This beam clamps the rear of a transformer's lower yoke, supports the coils and takes the site's earth. 300 a year, one each.

Datum: middle of its back; x to the right seen from the front, "out" away from the core.
- Tie plates bear on the back. Their 18 mm pins, at x = 0 and ±385, engage 4 mm at full diameter; worst load 21.4 kN.
- Two S355 doublers, 310 long, 80 high and 6 thick, are welded all round on the back, centred at x = ±192.5, each with an 18 mm hole in its middle.
- M12 yoke bolts pass at x = ±192.5. Their insulating tubes, 17 mm outside, end in the doublers, 1.3 mm short of the back.
- M12 rods pass at ±484, 24 up, and ±500, 24 down. Each pair has a 15 mm plate on the web's outer face, and nuts on both sides of the web.
- Six coil blocks, 55 wide, stand 50 up and 30.8 out, 94.3 either side of each pin. Each has a 12 mm peg and presses with 7.7 kN, coil weight included.
- Feet, 50 down: M12 bolts at ±310 and ±350, 28 out; their place varies with the core's stack.
- Earth stud M12 at x = 545.
- Earthing bar on top, 40 wide, at x = -550: two M8 screws 20 apart, 28 out.
- Cable grommet for a 13.5 hole at x = -545.

The clamp needs a flat back toward the core and level seats 50 mm above and below its middle. A rolled channel 100 x 48 has all three. It is sawn to length, drilled in a jig, welded to its doublers and painted, with the seats of feet, tie plates and earth parts left bare.

The tie pins decide the steel. At 21.4 kN the web sees 21,400 / (18 x 4) = 297 MPa in bearing, above the yield of S235, so I use S355.

The blocks bend the upper flange. Each pushes 7.7 kN down 25.5 mm from the web's face. If only the block's 55 mm width resisted, the 10.6 mm root would see 7700 x 25.5 / (55 x 10.6² / 6) = 191 MPa.

The same moment goes on into the web. Taken to the middle of its 5.3 mm, it gives 7700 x 28.15 / (55 x 5.3² / 6) = 842 MPa, far above the yield of S355, so the bare channel won't do. With the doublers the web is 11.3 mm thick and sees 7700 x 31.15 / (55 x 11.3² / 6) = 205 MPa. The outermost two blocks stand past the doublers. The rods take the twist there, but their plates end at the flange's root, so the 5.3 mm web above them still sees the 842 MPa: as drawn, it misses. Each end needs its own S355 doubler, 90 long, 80 high and 6 thick, welded all round on the back and centred at x = ±480, with 13.5 mm holes for the two rods, whose inner nuts then seat on it. That brings the web there to the same 205 MPa; it has yet to be proved at 7.7 kN a block.

The foot holes are 15 mm, so M12 bolts can move 1.5 mm with the core's place. The peg holes are 13 mm. At 1140 mm long, the clamp ends flush with the earthing bar's outer edge.

The part in OpenSCAD (millimetres):

```openscad
// Lower LV clamp.

$fn = 96;
eps = 0.1;

BASE_CENTRES = 660;
FLANGE_SLOPE = 0.1;  // of all rolled channels
FOOT_BOLTS = 40;
FOOT_HOLE = 15;  // in the clamps: it takes up the scatter of the core's stack
LIMB_PITCH = 385;
CORE_Y = 126;  // half depth of the stack
PHASE_X = [-LIMB_PITCH, 0, LIMB_PITCH];
TIE_T = 6;
PIN_HOLE = 18.5;
STRIP_T = 2;
CLAMP_L = 1140;
// channel No. 10, GB/T 706
CLAMP_H = 100;
CLAMP_W = 48;
CLAMP_WEB = 5.3;
CLAMP_FLANGE = 8.5;
CLAMP_ROOT = 8.5;
CLAMP_HEEL = CLAMP_FLANGE + FLANGE_SLOPE * (CLAMP_W - CLAMP_WEB) / 2;  // the flange's thickness at the web
CLAMP_Y = CORE_Y + STRIP_T + TIE_T;
GAUGE_Y = CLAMP_Y + 28;
YOKE_BOLT_X = LIMB_PITCH / 2;
YOKE_HOLE = 18;
ROD_X = 492;
ROD_LEAN = 8;
ROD_Z = 24;
EARTH_X = 545;  // stud M12 on the lower LV clamp
EARTH_BAR_W = 40;
EARTH_BAR_SCREWS = 20;
EARTH_BAR_THREAD = 8;  // M8
EARTH_BAR_X = (EARTH_BAR_W - CLAMP_L) / 2;
OVAL = 60;
BLOCK_ANGLE = 42;
PRESS_R = 141;
PEG_HOLE = 13;
PRESS_X = PRESS_R * sin(BLOCK_ANGLE);
PRESS_Y = OVAL + PRESS_R * cos(BLOCK_ANGLE);
FEED_GROMMET = 13.5;
CABLE_X = -545;
CLEAR_M12 = 13.5;  // ISO 273, medium
BOTH = [-1, 1];

// A rolled channel with its back on the y axis and its flanges toward +x; flange is their mean thickness.
module channel(height, width, web, flange, root) {
    h = height / 2;
    rise = FLANGE_SLOPE * (width - web) / 2;
    heel = [web, h - flange - rise];
    toe = [width, h - flange + rise];
    // The back and the outer faces stand proud by root, so that their corners stay sharp when trimmed.
    half = [heel, toe, [width, h + root], [-root, h + root]];
    intersection() {
        translate([0, -h]) square([width + root, height]);
        offset(r = -root) offset(delta = root)
            offset(r = root / 2) offset(delta = -root / 2)
                polygon(concat(half, [for (i = [3:-1:0]) [half[i][0], -half[i][1]]]));
    }
}

ROD_PLACES = [for (s = BOTH, k = BOTH) [s * (ROD_X - k * ROD_LEAN), k * ROD_Z]];
PRESS_PLACES = [for (x = PHASE_X, s = BOTH) [x + s * PRESS_X, CLAMP_Y - PRESS_Y]];
GAUGE = CLAMP_Y - GAUGE_Y;

module drill(size) {
    translate([0, 0, -eps]) cylinder(d = size, h = CLAMP_HEEL + eps);
}

module in_web(size, places) {
    for (p = places)
        translate([p[0], 0, p[1]]) rotate([90, 0, 0]) drill(size);
}

module in_top(size, places) {
    for (p = places)
        translate([p[0], p[1], CLAMP_H / 2]) rotate([180, 0, 0]) drill(size);
}

module in_bottom(size, places) {
    for (p = places)
        translate([p[0], p[1], -CLAMP_H / 2]) drill(size);
}

module clamp_holes() {
    in_web(YOKE_HOLE, [for (s = BOTH) [s * YOKE_BOLT_X, 0]]);
    in_web(PIN_HOLE, [for (x = PHASE_X) [x, 0]]);
    in_web(CLEAR_M12, ROD_PLACES);
}

module foot_holes() {
    in_bottom(FOOT_HOLE, [for (s = BOTH, k = BOTH) [(s * BASE_CENTRES + k * FOOT_BOLTS) / 2, GAUGE]]);
}

module earth_bar_seat() {
    in_top(EARTH_BAR_THREAD, [for (s = BOTH) [s * EARTH_BAR_SCREWS / 2 - EARTH_BAR_X, GAUGE]]);
}

module lower_clamp_holes() {
    clamp_holes();
    in_top(PEG_HOLE, PRESS_PLACES);
    foot_holes();
}

module lower_lv_holes() {
    lower_clamp_holes();
    in_web(FEED_GROMMET, [[-CABLE_X, 0]]);
    in_web(CLEAR_M12, [[-EARTH_X, 0]]);
    earth_bar_seat();
}

// Its back lies on y = 0, and its flanges point toward -y.
// The clamp is fitted turned about z, so x here runs opposite to the brief's: the earth stud's hole is at x = -545.
difference() {
    rotate([90, 0, -90])
        linear_extrude(height = CLAMP_L, center = true)
            channel(CLAMP_H, CLAMP_W, CLAMP_WEB, CLAMP_FLANGE, CLAMP_ROOT);
    lower_lv_holes();
}
```
